Air at up to 0.65 MPa pushes this piston down 5.5 mm to close a three-finger gripper. Measured down from its crown at rest, the cylinder is 10 mm in bore to 7.8 and 10.5 mm from 8.5, where three finger slots begin; the roof above it is flat, with a 4.2 mm air hole in its middle and a 0.3 mm chamfer filling the corner where it meets the bore, which the crown's edge must clear. An 8 × 1 mm O-ring seals it.

The fingers stand at 90°, 210° and 330°, pivoted 8.3 mm from the axis at 19.3 down. Each has a nose 4 mm thick and 1.5 mm in radius, centred 3.84 mm out at 11.1 down, and must turn 13.2° outward over the stroke. A return spring, 8 mm outside, stands on a floor at 27.4 and is 14.5 long at rest. The closed stop is a rim of 8.9 to 10.2 mm diameter at 19.2. A 4 × 1.5 mm disc magnet, axis parallel to the stroke, has its centre 2.8 mm out at 270°, 3.45 down. We build 1,000 a year.

The noses decide the shape. Each bears on the flat floor of a milled groove, which gives line contact where a turned cone would give a point. The floors lean 17.5°, which turns 5.5 mm of stroke into 13.2°. Since tan 17.5° is 0.32, greased ramps do not lock and the spring can return the piston. Grooves 4.3 mm wide also stop it turning, so the magnet stays at 270°.

It is free-cutting brass, turned in one piece and then indexed on the mill. The length, 13.7 mm, is the stop's 19.2 less the stroke. The head is 9.94 mm and the 4.8 mm long skirt 10.44, so a finger that touches first cannot cock it far. An 8.3 mm groove root leaves 0.85 mm for the 1 mm cord.

A recess 0.3 mm deep in the crown lets air act while it rests on the roof. The magnet's pocket is 1.7 mm high, with room for epoxy.

The part in build123d (millimetres):

```python
"""Piston."""

from math import cos, radians, sin
from build123d import *

BORE_D = 10
FINGER_ANGLES = (90, 210, 330)
LEAD_IN = 0.3  # at bores and shaft ends
PISTON_D, PISTON_H, PISTON_LAND, CROWN_EDGE = 9.94, 13.7, 0.9, 0.35
SKIRT_D, SKIRT_H = 10.44, 4.8  # takes the side load, below the seal's track
SKIRT_STEP = (SKIRT_D - PISTON_D) / 2
SEAL_ROOT_D = 8.3
SEAL_GROOVE_W = 1.3
RECESS_D, RECESS_DEPTH = 7, 0.3  # lets air over the crown at rest
NEST_D, NEST_DEPTH = 8.2, 0.8  # for the return spring
NEST_FLOOR = PISTON_H - NEST_DEPTH
RAMP_W, RAMP_FOOT_R, RAMP_ANGLE = 4.3, 1.7, 17.5  # the foot is at the nest's floor
MAGNET_D = 4
MAGNET_R = 2.8
MAGNET_TOP, MAGNET_POCKET_L, MAGNET_POCKET_W = 2.7, 5.5, 1.7  # it is bedded in epoxy and carries no load


def polar(angle, r=1, z=0):
    """A point, or a direction, at that angle round the gripper's axis."""
    return [r * cos(radians(angle)), r * sin(radians(angle)), z]


def ramp_plane(angle):
    """The ramp that drives the finger at that angle: from its foot, y up the slope."""
    lean = radians(RAMP_ANGLE)
    return Plane(polar(angle, RAMP_FOOT_R, -NEST_FLOOR), x_dir=polar(angle + 90), z_dir=polar(angle, cos(lean), -sin(lean)))


with BuildPart() as piston:
    with BuildSketch(Plane.XZ):  # crown, head, skirt and the nest for the return spring
        Polygon((0, 0), (0, -NEST_FLOOR), (NEST_D / 2, -NEST_FLOOR), (NEST_D / 2, LEAD_IN - PISTON_H),
                (NEST_D / 2 + LEAD_IN, -PISTON_H), (SKIRT_D / 2 - LEAD_IN, -PISTON_H), (SKIRT_D / 2, LEAD_IN - PISTON_H),
                (SKIRT_D / 2, SKIRT_H - PISTON_H), (PISTON_D / 2, SKIRT_H + SKIRT_STEP - PISTON_H),
                (PISTON_D / 2, -CROWN_EDGE), (PISTON_D / 2 - CROWN_EDGE, 0), align=None)
    revolve(axis=Axis.Z)
    with BuildSketch(Plane.XY.offset(-PISTON_LAND)):  # seal groove
        Circle(BORE_D / 2)
        Circle(SEAL_ROOT_D / 2, mode=Mode.SUBTRACT)
    extrude(amount=-SEAL_GROOVE_W, mode=Mode.SUBTRACT)
    Hole(RECESS_D / 2, RECESS_DEPTH)
    for angle in FINGER_ANGLES:
        with BuildSketch(ramp_plane(angle)):
            Rectangle(RAMP_W, 2 * PISTON_H)
        extrude(amount=PISTON_D / 2, mode=Mode.SUBTRACT)
    with BuildSketch(Plane.XZ.offset(MAGNET_R - MAGNET_D / 2)):  # magnet pocket
        with Locations((0, -MAGNET_TOP - MAGNET_POCKET_W / 2)):
            SlotOverall(MAGNET_POCKET_L, MAGNET_POCKET_W)
    extrude(amount=PISTON_D / 2, mode=Mode.SUBTRACT)

result = piston.part
```
